In a prosthetic hand, a lever pulls a small rail carriage, and the carriage pulls one tendon, which runs round a pulley to two fingers. This part joins them. Datum: carriage centre, z from the palm plate; y to the fingers.
- Carriage top: z 3.7, 8 × 16 mm, M2 threads at y ±2.75. Rail top: z 2.3.
- Lever pin: Ø2.03 spigot, 1.7 long, at (2.5, 0), 91 N along y. The 5.4 mm wide lever lies over it at z 5.6–7.1, reaches past it on both sides and tilts 23.5° either way.
- Tendon pulley: Ø5, z 5.6–7.1, on a like spigot, 91 N forwards. At (1.5, 8) on 50 hands' right carriages, (5.5, 8) on their left ones.
- A slack Ø0.5 tendon must stay in the groove.
- End stops, 3.2 high, must meet this part at y ±8.75, not the carriage.
- 100 a year.

I mill one saddle for both sides, in 7075-T6, with both pulley seats drilled in each. That saves a second programme for the sake of one hole.

The plate is 1.8 mm thick, from the carriage's top to just under the lever, and two countersunk M2 screws hold it flush. The pins press into Ø2 holes. With 91 N acting 0.85 mm above the plate, the seat's edge sees about 190 MPa, which 7075-T6 bears.

A 0.7 mm lip at each end hangs down to z 2.45. It meets the stops and clears the rail by 0.15 mm, so the ball carriage's end caps take no knocks. The nose runs on to y 10.2, over the front stop, to carry the pulley.

The pulley seat at x 1.5 goes on down through the front lip. If that lip ended at x 2.5, as the rear one does, the hole would leave a sliver 0.34 mm wide at its end, which the stop could break off beside the ball carriage. So the front lip runs on to x 4.4, 0.1 mm short of the other seat, and keeps at least 1.9 mm beyond the hole; the stop reaches to x 7.5.

Three 1.2 mm studs stand 0.2 mm from the pulley's rim, less than the tendon's thickness. The middle one serves both pulley places. The rear corner is raised to z 7.1, outside the lever's swing.

The model, in FreeCAD:

```python
"""Outer saddle."""

import math
import FreeCAD as App
import Part
from FreeCAD import Vector

RAIL_SEAT = 0.3
CARRIAGE_W = 8
CARRIAGE_L = 16
CARRIAGE_H = 4
CARRIAGE_HOLES = 5.5
SADDLE_L, SADDLE_X, SADDLE_TOP, LIP_Z = 17.5, (-4, 8), 5.5, 2.45
SADDLE_Z = CARRIAGE_H - RAIL_SEAT
FRONT_LIP_X = 4.4  # the front lip runs on to here, between the pulley's two seats
SADDLE_NOSE, SADDLE_EAR, SADDLE_HEEL = 10.2, 9.3, (2.5, -6.2)  # an outer saddle's front end and ear, and the corner of its raised heel
LEVER_Z = SADDLE_TOP + 0.1
LEVER_PIN = 2.5  # x of the lever's pin, from the rail's centre line
PIVOT_SEAT = 2
GUIDE_D = 5
GUIDE_W = 1.5
KEEPER_D, KEEPER_GAP = 1.2, 0.2  # a stud at a pulley's rim shuts a slack tendon into the groove
KEEPER_R, KEEPER_TOP = GUIDE_D / 2 + KEEPER_GAP + KEEPER_D / 2, LEVER_Z + GUIDE_W
EQUALISER, KEEPER_ANGLE = {"right": (1.5, 8), "left": (5.5, 8)}, 25  # on the saddle; the outer keepers lie so far behind them
CLEAR = {1.6: 1.8, 2: 2.2, 2.5: 2.7}
SINK = {1.6: 3.6, 2: 4.55}  # for DIN 965 and ISO 10642


def outline(points):
    """A face through corners (x, y) or (x, y, radius)."""
    corners = [Vector(p[0], p[1], 0) for p in points]
    starts, ends, arcs = [], [], []
    for i, p in enumerate(corners):
        radius = points[i][2] if len(points[i]) > 2 else 0
        if not radius:
            starts.append(p)
            ends.append(p)
            arcs.append(None)
            continue
        u = (corners[i - 1] - p).normalize()
        v = (corners[(i + 1) % len(corners)] - p).normalize()
        half = u.getAngle(v) / 2
        start = p + u * (radius / math.tan(half))
        end = p + v * (radius / math.tan(half))
        middle = p + (u + v).normalize() * (radius / math.sin(half) - radius)
        starts.append(start)
        ends.append(end)
        arcs.append(Part.Arc(start, middle, end).toShape())
    edges = []
    for i in range(len(corners)):
        edges.append(Part.LineSegment(ends[i - 1], starts[i]).toShape())
        if arcs[i]:
            edges.append(arcs[i])
    return Part.Face(Part.Wire(edges))


def raised(face, bottom, top):
    """A plate of the face's outline between two heights."""
    return face.translated(Vector(0, 0, bottom)).extrude(Vector(0, 0, top - bottom))


def countersunk(d, depth):
    sink = (SINK[d] - CLEAR[d]) / 2
    shank = Part.makeCylinder(CLEAR[d] / 2, depth - sink, Vector(0, 0, -depth))
    head = Part.makeCone(CLEAR[d] / 2, SINK[d] / 2, sink, Vector(0, 0, -sink))
    return shank.fuse(head)


def polar(r, degrees):
    return r * math.cos(math.radians(degrees)), r * math.sin(math.radians(degrees))


def saddle(face):
    """A plate on the carriage, with a lip at each end that meets the stops."""
    plate = raised(face, SADDLE_Z, SADDLE_TOP)
    lip = (SADDLE_L - CARRIAGE_L) / 2 - 0.05
    width = CARRIAGE_W - 3
    lips = [
        Part.makeBox(width, lip, SADDLE_Z - LIP_Z, Vector(-width / 2, y, LIP_Z))
        for y in (-SADDLE_L / 2, SADDLE_L / 2 - lip)
    ]
    hole = countersunk(2, SADDLE_TOP - SADDLE_Z)
    holes = [hole.translated(Vector(0, y, SADDLE_TOP)) for y in (-CARRIAGE_HOLES / 2, CARRIAGE_HOLES / 2)]
    return plate.multiFuse(lips).removeSplitter().cut(holes)


def saddle_keepers():
    """One beside each of the equaliser's two seats, and one between them that serves both."""
    (a, y), (b, _) = EQUALISER.values()
    out, back = polar(KEEPER_R, KEEPER_ANGLE)
    return [(a - out, y - back), ((a + b) / 2, y - math.sqrt(KEEPER_R ** 2 - (b - a) ** 2 / 4)), (b + out, y - back)]


(left, right), end, (heel_x, heel_y) = SADDLE_X, SADDLE_L / 2, SADDLE_HEEL
face = outline([(left, -end, 1.2), (right, -end, 3.5), (right, 4, 2), (SADDLE_EAR, 5.6, 1), (SADDLE_EAR, 7.6, 1), (right - 0.5, SADDLE_NOSE, 1.2), (left, SADDLE_NOSE, 1.2)])

# the longer front lip leaves no sliver beside the pulley's seat
front_lip_w = end - CARRIAGE_L / 2 - 0.05
front_lip = Part.makeBox(FRONT_LIP_X, front_lip_w, SADDLE_Z - LIP_Z, Vector(0, end - front_lip_w, LIP_Z))

heel = outline([(heel_x, -end - 1), (right + 1, -end - 1), (right + 1, heel_y), (heel_x, heel_y, 0.8)])
heel = raised(face, SADDLE_TOP, KEEPER_TOP).common(raised(heel, SADDLE_TOP, KEEPER_TOP))
keepers = [
    Part.makeCylinder(KEEPER_D / 2, KEEPER_TOP - SADDLE_TOP, Vector(x, y, SADDLE_TOP))
    for x, y in saddle_keepers()
]
part = saddle(face).multiFuse([front_lip, heel] + keepers).removeSplitter()

seats = [
    Part.makeCylinder(PIVOT_SEAT / 2, KEEPER_TOP - LIP_Z + 2, Vector(x, y, LIP_Z - 1))
    for x, y in [(LEVER_PIN, 0), *EQUALISER.values()]
]
result = part.cut(seats)
Part.show(result)
```
